An oil tank of 3 mm stainless 304 needs a threaded G1/4 connection in two places: one takes the drain plug, the other a thermostat. One part should serve both, so we need 600 a year.

It is welded from outside into an 18 mm hole in the wall. At the drain, the flat of the wall ends 16 mm below the hole's centre, where the floor's bend begins. Plug and thermostat both have a 12 mm long G1/4 stud and seal on a copper ring, 14 x 18 x 1.5, against the part's outer face. The thermostat's 10 mm probe goes on 20 mm past its stud and must stand at least 10 mm in the oil. The joint must stay tight with oil at 60 °C, and the plug is undone at every oil change.

It is turned from 304 bar, so it welds to the wall without a change of metal. Sealing face and thread are cut in one chucking, which keeps them square to each other for the copper ring.

A spigot 17.7 across and 3 long centres it in the hole. The collar, 28 x 2, puts the weld 7 mm away from the thread, and its 14 mm radius stays on the flat of the wall. A 2 mm fillet joins collar and barrel.

The barrel is 22 across. With its 1 mm chamfer the end face is still 20 wide, enough for the 18 mm ring. The thread runs right through the 15 mm length, of which the stud uses 10.5. The probe then reaches 30.5 below the sealing face and stands 15.5 in the oil.

The model, in FreeCAD:

```python
"""Drain boss."""

import FreeCAD as App
import Part
from FreeCAD import Vector

G14 = (13.16, 1.337)
WELD_PLAY = 0.3
SHEET = 3
DRAIN_BOSS_D = 22
DRAIN_BOSS_L = 12
DRAIN_COLLAR_D = 28
DRAIN_COLLAR_T = 2
DRAIN_FILLET = 2
DRAIN_CHAMFER = 1
DRAIN_HOLE_D = 18


def rod(d, z0, z1):
    return Part.makeCylinder(d / 2, z1 - z0, Vector(0, 0, z0))


def circles_at(part, z, d):
    """The round edges at a height, of diameter d."""
    return [e for e in part.Edges if isinstance(e.Curve, Part.Circle) and abs(e.Curve.Center.z - z) < 1e-3 and abs(2 * e.Curve.Radius - d) < 1e-3]


p = rod(DRAIN_BOSS_D, 0, DRAIN_BOSS_L)
p = p.makeChamfer(DRAIN_CHAMFER, circles_at(p, DRAIN_BOSS_L, DRAIN_BOSS_D))
p = p.fuse(rod(DRAIN_COLLAR_D, 0, DRAIN_COLLAR_T)).removeSplitter()  # keeps the weld away from the thread
p = p.makeFillet(DRAIN_FILLET, circles_at(p, DRAIN_COLLAR_T, DRAIN_BOSS_D))
p = p.fuse(rod(DRAIN_HOLE_D - WELD_PLAY, -SHEET, 0)).removeSplitter()
p = p.cut(rod(G14[0], -SHEET, DRAIN_BOSS_L))  # G1/4 port

result = p
Part.show(result)
```
